Inside a small salt-water cell, something must keep the magnesium plate apart from the carbon granules while brine passes between them. That is this part.

At this level the cell's room is 20.5 × 25.0 mm with corner radii of about 0.4 mm. Measured from the middle of that room, the magnesium covers ±9.3 mm across and from −11.55 to +11.55 mm lengthwise. Its tab leaves through a hole in the rear wall, which the grains must not reach. Grains are 0.85 mm and larger.

With the lid shut, 1.0 mm is left between plate and carbon. The carbon settles in use, so the part should follow it and keep about 3 N on the whole bed. Brine arrives at the front edge and from a sump under the plate.

A child lays it in by hand and replaces it when it is spent. The trucks alone take 100,000 a year, and each piece may cost next to nothing.

One material can be barrier, wick and spring here: a lofty polyester felt. Brine does not harm it, its pores are far finer than the grains, and it draws water in from its edges.

It is 1.5 mm thick when free, so the shut lid squeezes it by a third. Only the 18.6 × 23.1 mm over the magnesium is backed, so at about 6 kPa it presses back with 2.6 N, an estimate to be tested on the chosen felt; the full 3 N takes 7 kPa. As the carbon settles, the felt swells after it but presses less, and not at all once the bed has sunk by 0.5 mm. So the force is not kept up in use. The carbon must therefore be topped up level with the cell's rim well before it has sunk that far; the shut lid then leaves 1.0 mm again and squeezes the felt by the full 0.5 mm. The test must also show how much is left on a settled bed, and so how soon to top up.

The outline leaves 0.05 mm a side in the cell, which lets a child drop it in flat but gives the grains no way round. It laps the magnesium by 0.9 mm on every edge, and so also covers the way to the tab's hole. The corners have 0.5 mm radii to suit the cell. A plain rectangle is the same either way up and nests on the roll with little waste.

The part in FreeCAD (millimetres):

```python
"""Separator. The middle of the cell's room lies at x = 0, y = -0.25, its rear wall toward +y; the face on the magnesium is z = 0."""

import FreeCAD as App
import Part
from FreeCAD import Vector

FABRIC_HALF, FABRIC_Y, FABRIC_T, FABRIC_R = 10.2, (-12.7, 12.2), 1.5, 0.5

# Lofty polyester felt at its free thickness: the cell's wick and its spring. It laps the anode by 0.9 all round and covers the tab's hole
fabric = Part.makeBox(2 * FABRIC_HALF, FABRIC_Y[1] - FABRIC_Y[0], FABRIC_T, Vector(-FABRIC_HALF, FABRIC_Y[0], 0))
upright = [e for e in fabric.Edges if e.BoundBox.ZLength > FABRIC_T / 2]
fabric = fabric.makeFillet(FABRIC_R, upright)

result = fabric
Part.show(result)
```
